An acoustic transducer on our underwater robot can't hear well among the probes it plugs in with. This part carries it out under the chin.

At the back it takes the plug's tail, 8 mm in diameter, which stands 7.5 mm out of a locking collar that must stay free to turn. The plug's axis is parallel to the hull's, 9.5 mm to port and 16.5 below it. At the front it takes the transducer, a 12 mm cylinder of 10 g with an 8 mm tail, 7 long. That axis is parallel too, 31 mm straight below the plug's. The plug's collar and the transducer's shoulder are 30.5 mm apart along the hull.

The nose skin slides off over it, so nothing may lie more than 55 mm from the hull axis. A 2 mm lead must be drawn through and joined to the plug, and then all of it is potted against 3 MPa of sea water. One per robot, 40 a year.

Dropping 31 mm within 30 mm of length takes a tight double bend with a bore all the way through. Bent tube would need longer straights and separate end sockets, so I print it in laser-sintered PA12.

The neck stops 0.5 mm short of the plug's collar. It is 12 mm in diameter, the same as the transducer, and its furthest point is 54.4 mm from the hull axis. Each bend has an 8 mm centreline radius. That leaves 7 mm of straight at each end, just the depth of a socket for a tail.

The sockets are 8.2 mm in bore, so there is 0.1 mm all round for the bond, and 1.9 mm of wall stays outside. A small chamfer at the mouth leads the tail in. Sintering can leave such a hole 0.3 mm small, and then an 8 mm tail won't enter, so both sockets are reamed to 8.2 mm after printing, right down to the floor, since the tails fill their whole depth.

Between them runs a 4 mm bore. The 2 mm lead passes both bends with room for resin round it, and once the bore is full no air is left for the pressure to work on. But once the lead is joined and both tails are in, they close the ends but for that 0.1 mm, and no resin can be poured past them. So two 2 mm holes go through the wall into the bore, one centred 7.5 mm from each end. They break 0.5 mm into the sockets, so that they open right against the tails; 0.5 mm further in, they would leave a knife edge of nylon there. The one at the plug comes in from straight above, where the last air gathers; the one at the transducer comes in from the side. When the tails' bond has set, the neck is held as it sits on the robot. Resin then goes in at the lower hole until it runs out of the upper one without bubbles, and the lower one is taped shut until the resin has set.

CAD program (build123d, mm):

```python
"""Transducer neck. The transducer's lead is drawn through and joined to the plug; then the bore is filled with potting resin, which isn't drawn.

The origin is the middle of the neck's rear end, on the plug's axis; z points forward along the hull and y up."""

from build123d import *

TUBE_REAR = -236
TUBE_L = 340
TUBE_FRONT = TUBE_REAR + TUBE_L
CAP_T = 10
FRONT_FACE = TUBE_FRONT + CAP_T
PLUG_GAP = 0.5
HEAD_T = 15
HEAD_FACE = FRONT_FACE + HEAD_T
PROBE_SOCKET = (14, 4)
PORT_POCKET = (14.2, 3)
SOCKET_X = HEAD_FACE - PORT_POCKET[1]
PROBE_COLLAR = (16, 12)
PROBE_FOOT = SOCKET_X + PROBE_SOCKET[1] + PLUG_GAP
TRANSDUCER_D, TRANSDUCER_L, TRANSDUCER_TIP = 12, 32, 205
NECK_DROP = 31
NECK_BEND = 8
NECK_BORE = 4
TAIL_D, TAIL_L, BOND = 8, 7, 0.1  # the tails of plug and transducer are potted in the neck's ends, which are reamed to size after printing
FILL_D, FILL_IN = 2, TAIL_L + 0.5  # resin goes in at the lower hole and air out at the upper; each breaks into its socket, right against the tail
NECK_X = PROBE_FOOT + PROBE_COLLAR[1] + PLUG_GAP
NECK_L = TRANSDUCER_TIP - TRANSDUCER_L - NECK_X


def seat(origin, z_dir, x_dir):
    return Plane(origin, x_dir, z_dir).location


def under(x, y, z):
    return seat((x, y, z), (0, 0, -1), (1, 0, 0))


def about_z(profile):
    """Half section of a round piece from (along, radius) points."""
    return Face(Wire.make_polygon([(r, 0, z) for z, r in profile]))


def turned(profile):
    with BuildPart() as piece:
        revolve(about_z(profile), Axis.Z)
    return piece.part


with BuildPart() as neck:
    with BuildLine(Plane.YZ) as path:
        FilletPolyline((0, 0), (0, NECK_L / 2), (-NECK_DROP, NECK_L / 2), (-NECK_DROP, NECK_L), radius=NECK_BEND)
    with BuildSketch():
        Circle(TRANSDUCER_D / 2)
        Circle(NECK_BORE / 2, mode=Mode.SUBTRACT)
    sweep(path=path.line)
    with Locations((0, 0), under(0, -NECK_DROP, NECK_L)):
        add(turned([(0, 0), (0, TAIL_D / 2 + BOND + 0.4), (0.4, TAIL_D / 2 + BOND), (TAIL_L, TAIL_D / 2 + BOND), (TAIL_L, 0)]), mode=Mode.SUBTRACT)
    with Locations(seat((0, TRANSDUCER_D, FILL_IN), (0, 1, 0), (1, 0, 0)), seat((-TRANSDUCER_D, -NECK_DROP, NECK_L - FILL_IN), (-1, 0, 0), (0, 1, 0))):
        Hole(FILL_D / 2, TRANSDUCER_D)  # from outside to the middle of the bore

result = neck.part
```
